The reverse clutch of a transaxle pushes its last friction disc rearward with 20.7 kN, and this plate must stop it. The disc's lining covers 58 to 68.5 mm radius. Eight aluminium fingers of the drum run past, from 70 to 74.7 mm radius, with 14.8 mm gaps between them; a snap ring in the fingers, reaching inward to 68.1 mm, backs the plate from behind. A gear hub 113 mm across turns inside. The clutch's piston ends in a sleeve of 155.2 mm bore, 2.25 mm in front of the plate; it moves rearward as the clutch is applied and the linings wear, and must then be able to pass over the plate's rim. The plate comes in thickness grades that set the clutch's clearance, so a fitter must be able to read the grade on its edge. It works in oil, for 50,000 engagements, and 300,000 are wanted each year.

The outline has windows for eight fingers, which powder pressing gives directly, so I choose sintered steel and finish the faces flat.

The working ring runs from a 115 mm bore to 139.4 mm, just inside the fingers, and is 6.4 mm thick. The lining pushes at 63.4 mm radius and the snap ring holds at about 69, so the plate tries to cone: 20.7 kN × 5.5 mm / 2π is 18 N m in the ring's section, or about 240 MPa at the bore. Sintered steel should bear 415 from zero for good if it is alloyed and heat-treated to 750 MPa tensile strength, so the drawing must call for that; a plain grade of 500 would bear only about 275.

Eight spokes of 14.1 mm pass through the gaps and make the plate turn with the drum. Outside the fingers they join a rim, 2.55 mm wide and 7.4 mm deep. It stands 0.2 mm off the fingers and so limits how far they can spread. Two small grooves in the rim mark the grade.

The model, in CadQuery:

```python
"""Reverse plate. Reverse reaction plate; two grooves in its rim mark its grade."""

import math

import cadquery as cq

PLATE_BORE_R = 57.5
SLOTS = 8
SLOT_W = 13.9
BACK_T = 6.4
BACK_RIM = 7.4
RIM_MARKS = 4.5
MARK_R = 0.8
MARK_AT = 45
SLEEVE_R = 77.6
PACK_R = 70
FINGER_R = 74.7
SPOKE_W = SLOT_W + 0.2
RIM_R = FINGER_R + 0.2


def back_windows():
    spokes = (
        cq.Workplane("XY")
        .polarArray(0, 0, 360 / SLOTS, SLOTS // 2, fill=False)
        .box(2 * SLEEVE_R, SPOKE_W, BACK_RIM, centered=(True, True, False))
    )
    return (
        cq.Workplane("XY")
        .circle(RIM_R)
        .circle(PACK_R - 0.3)
        .extrude(BACK_RIM)
        .cut(spokes)
        .edges("|Z")
        .filter(lambda e: math.hypot(e.Center().x, e.Center().y) > FINGER_R)
        .fillet(1.5)
        .edges("|Z")
        .filter(lambda e: math.hypot(e.Center().x, e.Center().y) < PACK_R)
        .fillet(0.5)
    )


def slotted(windows):
    """A plate with windows that the drum's fingers pass through, small enough outside for the piston's sleeve to pass over it."""
    return (
        cq.Workplane("XY")
        .circle(SLEEVE_R - 0.15)
        .circle(PLATE_BORE_R)
        .extrude(BACK_RIM)
        .cut(windows)
    )


marks = (
    cq.Workplane("XY")
    .transformed(rotate=(0, 0, MARK_AT))
    .pushPoints([(SLEEVE_R, -RIM_MARKS / 2), (SLEEVE_R, RIM_MARKS / 2)])
    .circle(MARK_R)
    .extrude(BACK_RIM)
)

recess = (
    cq.Workplane("XZ")
    .polyline([(0, BACK_RIM), (0, BACK_T), (FINGER_R + 0.4, BACK_T), (FINGER_R + 0.6, BACK_RIM)])
    .close()
    .revolve(360, (0, 0, 0), (0, 1, 0))
)

plate = slotted(back_windows()).cut(marks).cut(recess)

result = plate
```
